- Holds the stator and rear bearing of a robot joint's motor and carries its brake. Depths run rearward from its front face.
- Front flange: 85 mm outside, spigot 71.8 x 2 mm; four M3 threads on a 78 mm circle at 45° + 90°k. A 1.5 mm retaining disc of 71.6 mm lies behind the spigot. The flange carries the rotor's front bearing, and the spigot centres it.
- Stator: 70 mm, stack 18 mm long; windings stand out 5 mm at both ends, 65.6 mm across, and need 0.5 mm of air.
- Bearing 25 x 37 x 7, pushed forward from behind by a wave washer 1.6 mm high with 60 N. Its front face lies 30.9 mm deep, at the shaft's shoulder.
- Brake behind: three M3 screws on a 54 mm circle, one at 0°; 1.5 N m.
- Motor leads leave rearward at radius 28 mm, at -90°.
- The joint goes in through an 86.5 mm opening.
- The motor gives 1.25 N m and its heat must get out. 200 a year.

Rotor and stator need a common axis, so the 70 mm stator bore, the 37 mm bearing seat and the 71.8 mm mouth, which centres the front bearing's flange, are bored in one chucking. Aluminium 6061-T6 leads the stator's heat to the outside, which is 85 mm across and passes the opening.

The 71.8 mm mouth takes spigot and retaining disc. The bore then steps to 70 mm for the stator and to 67 mm behind it, a ledge that stops the stack 27 mm deep and clears the windings. The rear wall starts at 32.5 mm. A 33 mm lip behind the bearing seat supports the wave washer. The whole length is 40.5 mm.

Four M3 x 40 screws run forward through the wall. Their heads sit in 6 mm pockets from the rear. Closed pockets would leave a skin of only 0.5 mm, so they open outward. The rear wall also has the brake's three threads and a 6 mm hole for the leads, all drilled from that side.

The model, in OpenSCAD:

```openscad
// Motor housing 25. Its front face lies at z = -21, and rearward is -z.

$fn = 192;
eps = 0.01;

CLEAR_3 = 3.4;  // ISO 273 medium
LEAD = 0.5;  // lead-in chamfers
FRONT_T = 11;
FRONT_SPIGOT = 2;
TIES = 4;
TIE_BORE = 6;
LEAD_ANGLE = -90;
LEAD_HOLE = 6;
RETAINER_T = 1.5;
RETAINER_LAP = 0.9;
WINDING_GAP = 0.5;
STUDS = 3;
STUD_HOLE = 3;

spline_w = 10;  // circular spline's width

// stator
bore = 70;
stack = 18;
end_winding = 5;

// motor
d = 85;  // housing diameter
tie_pcd = 78;
tie_l = 40;
brake_pcd = 54;
lead_r = 28;  // radius of the lead's hole

// rear input bearing
rear_d = 37;
rear_w = 7;
lip = rear_d - 4;

front_z = -spline_w - FRONT_T;  // the front flange's face toward the motor housing
retainer_z = front_z - FRONT_SPIGOT - RETAINER_T;
retainer_d = bore + 2 * RETAINER_LAP;  // the motor housing's mouth
stack_z = retainer_z - WINDING_GAP - end_winding - stack;  // the stator stack's rear face
wall_z = stack_z - end_winding - WINDING_GAP;  // inside of the motor housing's rear wall
rear_z = wall_z - rear_w - 1;
tie_z = front_z + 6 - tie_l;  // where the heads of the motor housing's screws bear

// The section of a round piece through corners [diameter, z] or [diameter, z, chamfer], to revolve about z.
module half_section(points) {
    n = len(points);
    at = [for (p = points) [p[0] / 2, p[1]]];
    polygon([
        for (k = [0 : n - 1])
            each len(points[k]) > 2
                ? [for (q = [at[(k + n - 1) % n], at[(k + 1) % n]])
                    at[k] + (q - at[k]) / norm(q - at[k]) * points[k][2]]
                : [at[k]]
    ]);
}

// Places on a bolt ring, each with its x outward; the first lies at angle start.
module ring_of(pcd, count, start = 0) {
    for (k = [0 : count - 1])
        rotate([0, 0, start + k * 360 / count])
            translate([pcd / 2, 0, 0])
                children();
}

module shell() {
    rotate_extrude()
        half_section([
            [retainer_d, front_z, 0.3],
            [d, front_z, LEAD],
            [d, rear_z, LEAD],
            [lip, rear_z],
            [lip, rear_z + 1],
            [rear_d, rear_z + 1],
            [rear_d, wall_z, LEAD],
            [bore - 3, wall_z],
            [bore - 3, stack_z],
            [bore, stack_z],
            [bore, retainer_z, 0.3],
            [retainer_d, retainer_z]
        ]);
}

module tie_hole() {
    translate([0, 0, rear_z - eps])
        cylinder(d = CLEAR_3, h = front_z - rear_z + 2 * eps);
    // the pockets open outward
    translate([0, 0, rear_z - eps])
        linear_extrude(tie_z - rear_z + eps)
            hull() {
                circle(d = TIE_BORE);
                translate([0, -TIE_BORE / 2])
                    square(TIE_BORE);
            }
}

module wall_hole(diameter) {
    translate([0, 0, rear_z - eps])
        cylinder(d = diameter, h = wall_z - rear_z + 2 * eps);
}

difference() {
    shell();
    ring_of(tie_pcd, TIES, 180 / TIES)
        tie_hole();
    ring_of(brake_pcd, STUDS)
        wall_hole(STUD_HOLE);
    rotate([0, 0, LEAD_ANGLE])
        translate([lead_r, 0, 0])
            wall_hole(LEAD_HOLE);
}
```
